Inside a fan's neck, two cables must be held so that a pull from outside never reaches their connections. The same small part is wanted for both.

- It is drawn down on two bosses, 6 mm across and 16 mm apart, by 2.9 mm tapping screws with 5.5 mm heads.
- The cable runs between the bosses, over a fixed rib 1.3 mm wide.
- Mains cord: 6.2 mm thick, rib 5 mm below the boss faces.
- Motor lead: four cores side by side, 2.3 mm thick, rib 1.9 mm below the faces.
- Pull on the mains cord: 60 N.
- Live terminals are close by, so it must insulate and not feed a flame.
- Two in each fan, 400,000 a year.

The ribs already make up the difference between the two cables, so one flat plate serves both. Screwed down to the bosses, it squeezes the cord by 1.2 mm and the leads by 0.4 mm, and can't be overtightened onto them.

It is a rounded bar, 24 × 8 × 3.5 mm, with two 3.3 mm holes 16 mm apart. The 8 mm width covers the bosses.

To hold 60 N with friction of 0.3 on both sides takes about 100 N of squeeze. Over the 16 mm span that is 400 N mm on 16.3 mm³, or 24 MPa. PP yields near 30 and creeps, so the pull has to be tested after ageing.

The material is flame-retardant PP, moulded in a plain two-part tool with 1 degree of draft.

The model, in CadQuery:

```python
"""Cord clamp."""

import cadquery as cq

CLEAR = 3.2
DRAFT = 0.55  # on the core pins of the two holes
CLAMP_SPAN = 16
CLAMP_T = 3.5


clamp = cq.Workplane("XY").slot2D(CLAMP_SPAN + 8, 8).extrude(CLAMP_T, taper=1)
holes = (
    cq.Workplane("XY")
    .rarray(CLAMP_SPAN, 1, 2, 1)
    .circle((CLEAR + 0.1) / 2)
    .extrude(CLAMP_T, taper=DRAFT)
)

result = clamp.cut(holes)
```
